A foot is wanted that fixes a 30 mm steel column behind a machine cabinet and lets it be swung by hand, then locked. Origin: the column's axis, at the shoulder on its lower end. y points away from the cabinet.

Below the shoulder the column has a 20 mm spigot, 20 long. An 8 mm cross pin goes through it at z -9.5, reaching 24 mm out on one side and 8 on the other. The pin must allow a swing of 40 degrees either side of +x, and stop it there. The cabinet's wall is at y -20, backed by a post with M6 threads at x 23 and 43, z 2 and 37. The bench is at z -63.

The column weighs 75 N with all it carries and brings a tipping moment of up to 13 N m. It must not lift out when unlocked. Quantity: 200 a year.

One milled block of 6061 can be bolt flange, socket and clamp together. A casting would still need all of these surfaces cut, and a pattern for only 200 a year.

The socket is a 30 H7 bore, 47 mm deep, with the column's shoulder on a 14 mm floor. A 1.5 mm slit runs from the bore out to -x, and two M6 screws across it lock the swing. The slit lies on the side away from the wall bolts, so the bolted half stays solid. Those four bolts pass through the full 40 mm; 13 N m puts less than 300 N on a pair.

Underneath, a wedge-shaped pocket 9 mm deep gives the pin its 80 degrees. Its flanks are set off by the pin's radius, so the pin lies along them at each end. The 5 mm of floor left above the pin keeps the column from lifting out. The pin goes in after the column.

The model, in CadQuery:

```python
"""Column foot. The column's cross pin swings in a sector underneath, which ends the swing and keeps the column in.

Here z = 0 is the foot's underside, 14 below the column's shoulder.
"""

from math import cos, radians, sin
import cadquery as cq

SIDES = (-1, 1)
CLEARANCE = {3: 3.4, 4: 4.5, 5: 5.5, 6: 6.6, 8: 9}
LEAD_IN = 0.5


def polar(r, angle):
    return (r * cos(radians(angle)), r * sin(radians(angle)))


SWING_ENDS = (-60, 20)
SWING_HALF = (SWING_ENDS[1] - SWING_ENDS[0]) / 2
BOX_D = 525
COLUMN_Y = 545
COLUMN_D = 30
SLIT = 1.5
COLUMN_FOOT_H = 61
COLUMN_FOOT_FLOOR = 14
COLUMN_FOOT = ((-33, 52), (BOX_D - COLUMN_Y, 20), (0, COLUMN_FOOT_H))
FOOT_BOLT_X, FOOT_BOLT_Z = (23, 43), (16, 51)
FOOT_CLAMP_X, FOOT_CLAMP_Z = -24, (24, 49)
COLUMN_SPIGOT_D = 20
FOOT_FIXING = [(x, z) for x in FOOT_BOLT_X for z in FOOT_BOLT_Z]
SWING_PIN_D = 8
SWING_SECTOR_H = 9
FOOT_PINCH = [(FOOT_CLAMP_X, z) for z in FOOT_CLAMP_Z]


def block(xs, ys, zs):
    return (
        cq.Workplane("XY")
        .box(xs[1] - xs[0], ys[1] - ys[0], zs[1] - zs[0], centered=False)
        .translate((xs[0], ys[0], zs[0]))
    )


apex = -SWING_PIN_D / 2 / sin(radians(SWING_HALF))
far_x, far_y = polar(100, SWING_HALF)
# x points to the slit, so that the bores' seams fall in it
underside = cq.Workplane(cq.Plane(origin=(0, 0, 0), xDir=(-1, 0, 0), normal=(0, 0, 1)))
back = cq.Workplane("XZ", origin=(0, 20, 0))

# An H7 bore with its lead-in.
foot = (
    block(*COLUMN_FOOT)
    .copyWorkplane(underside.workplane(offset=COLUMN_FOOT_FLOOR))
    .circle(COLUMN_D / 2)
    .cutBlind(COLUMN_FOOT_H - COLUMN_FOOT_FLOOR)
    .faces(">Z")
    .edges("%CIRCLE")
    .chamfer(LEAD_IN)
)
foot = (
    foot.copyWorkplane(underside)
    .circle((COLUMN_SPIGOT_D + 0.5) / 2)
    .cutBlind(COLUMN_FOOT_FLOOR)
)
foot = foot.copyWorkplane(back).pushPoints(FOOT_FIXING).circle(CLEARANCE[6] / 2).cutBlind(40)

# An M6 clamp screw's hole: clear in the near jaw, tapped beyond the slit.
foot = (
    foot.copyWorkplane(back)
    .pushPoints(FOOT_PINCH)
    .circle(CLEARANCE[6] / 2)
    .cutBlind(20)
    .copyWorkplane(back)
    .pushPoints(FOOT_PINCH)
    .circle(6 / 2)
    .cutBlind(40)
)

sector = (
    cq.Workplane("XY")
    .polyline([(apex, 0), *[(apex + far_x, far_y * i) for i in SIDES]])
    .close()
    .extrude(SWING_SECTOR_H)
)
slit = block((COLUMN_FOOT[0][0], 0), (-SLIT / 2, SLIT / 2), COLUMN_FOOT[2])

result = foot.cut(sector).cut(slit)
```
